A vacuum gripper hangs from a robot by two rows of three M10 screws, which pass down through a steel foot and the gripper's 10 mm aluminium top plate. Below the plate each row needs a piece to screw into: the screws stand 60 mm apart, reach 13 mm below the plate and are drawn up to 35 kN each. Once the chamber underneath is closed nobody can reach in, so the piece must stay in place with the M10 screws out; from the middle screw the nearest wall is 36 mm to the side, and the chamber is 68 mm deep. Production takes 400 a year.

Threads in the aluminium plate itself would be one diameter deep, where two are usual for a highly drawn screw. A steel bar below it takes the pull instead and spreads it over the plate.

Flat bar of S355, 25 × 15 mm, is sawn to 150 mm, drilled, tapped and zinc-plated. The three M10 threads go right through. With 13 mm engaged, the thread shears at 35,000 / (0.8 × π × 10 × 13) = 107 MPa. The bar runs 15 mm past the outer screws and leaves 7.5 mm of steel beside each thread.

Two M5 threads, midway between the M10s, hold the bar to the plate from above, so it cannot drop or turn when the gripper is taken off.

The part in OpenSCAD (millimetres):

```openscad
// Nut bar.

$fn = 96;

FOOT_PITCH = 60;
NUT_BAR = [150, 25, 15];  // steel, under the top plate: it has the threads for a row of the foot's screws
NUT_BAR_SCREWS = [-30, 30];

eps = 0.1;

module tapped_hole(d) {
    translate([0, 0, -NUT_BAR[2] - eps])
        cylinder(d = d, h = NUT_BAR[2] + 2 * eps);
}

difference() {
    translate([-NUT_BAR[0] / 2, -NUT_BAR[1] / 2, -NUT_BAR[2]])
        cube(NUT_BAR);

    for (k = [-1, 0, 1])
        translate([k * FOOT_PITCH, 0, 0])
            tapped_hole(10);

    for (x = NUT_BAR_SCREWS)
        translate([x, 0, 0])
            tapped_hole(5);
}
```
